Needed: the closing wall between the two side frames at the back of a welding positioner, which also carries its electrics. Positions are across from the middle and up from the floor.

- The side frames' edges are at ±867 mm; the floor plate's top is at 290 mm. A 100 mm square tube crosses inside, its top at 1,470 mm.
- Two 40 mm ram brackets meet the inner face, ±466 to ±506 mm across, up to 900 mm. Each pushes rearward with about 315 kN at full tilt, shared with the floor plate.
- Outside hangs an 800 mm square cabinet on M8 screws at ±350 mm, 630 and 1,370 mm up. A window in its back, 620 by 60 mm, is centred at 1,310 mm.
- Inside hangs a hot resistor on M8 screws at ±180 mm, 350 and 550 mm up.
- Three M25 and nine M16 cable glands enter the cabinet; two M25 welding sockets stay outside it. Two M8 earth screws and an M5 clip screw are needed.
- Six a year.

One plate can close the frame, back the ram brackets and hold the electrics. It is 12 mm S355, 1,734 by 1,180 mm, laser-cut, drilled and tapped, then welded on its edges.

The thickness also suits the fittings. A gland's 10 mm thread gets full grip, and the M8 screws need no nuts on the wall's far side.

The cabinet's upper two holes, at 1,370 mm, lie right at the lower edge of the square tube, where the weld that joins it to the wall would run into their threads. That weld is therefore left out for 25 mm to each side of both holes, which leaves 1,634 of its 1,734 mm. A note in the model gives these gaps.

All glands stand in one row at 1,310 mm, between −290 and 270 mm across, so their cables pass through the cabinet's window and stay under cover. The two welding sockets sit in the same row at 470 and 550 mm. That is beyond the cabinet's edge at 400 mm, so a welder can plug in without opening the door.

The resistor's four holes lie between the ram brackets, on the inside, which keeps its heat out of the cabinet.

The model, in OpenSCAD:

```openscad
// Rear wall, drawn lying flat: x runs across from the middle, to the right as seen from inside, y up from the floor, and z from the outer face inward.

$fn = 96;

function corners(x, y) = [[-x, -y], [x, -y], [x, y], [-x, y]];

BEAM = 270;
FOOT_T = 20;
FLOOR_Z = BEAM + FOOT_T;
INNER_X = 880;
OUTER_X = 1104;
FRAME_X = (INNER_X + OUTER_X) / 2;
STRIP_W = 250;
STRIP_T = 12;
WALL_TOP_Z = 1470;
WALL_HALF = FRAME_X - STRIP_W / 2;
CABINET_Z = 1000;
CABINET_SCREWS = corners(350, 370);  // the weld under the square tube is left out for 25 mm to each side of the upper two
RESISTOR_Z = 450;
RESISTOR_SCREWS = corners(180, 100);
GLAND_Z = 1310;
WALL_GLAND_XS = [-100, 20, 80];
WALL_SMALL_GLAND_XS = [-290, -255, -220, -185, 130, 165, 200, 235, 270];
RETURN_XS = [470, 550];
WALL_EARTH_XS = [-140, 350];
BOND_SCREW_AT = [WALL_EARTH_XS[1] + 12, GLAND_Z - 80];  // its clip takes the pull of the cradle's earth lead

module holes(points, diameter) {
    for (p = points)
        translate(p) circle(d = diameter);
}

function shifted(points, by) = [for (p = points) p + by];

WALL_SCREWS = concat(
    shifted(CABINET_SCREWS, [0, CABINET_Z]),
    shifted(RESISTOR_SCREWS, [0, RESISTOR_Z]),
    [for (x = WALL_EARTH_XS) [x, GLAND_Z]]
);

module wall() {
    linear_extrude(height = STRIP_T)
        difference() {
            translate([-WALL_HALF, FLOOR_Z])
                square([2 * WALL_HALF, WALL_TOP_Z - FLOOR_Z]);
            holes(WALL_SCREWS, 8);
            holes([BOND_SCREW_AT], 5);
            holes([for (x = concat(WALL_GLAND_XS, RETURN_XS)) [x, GLAND_Z]], 25);
            holes([for (x = WALL_SMALL_GLAND_XS) [x, GLAND_Z]], 16);
        }
}

wall();
```
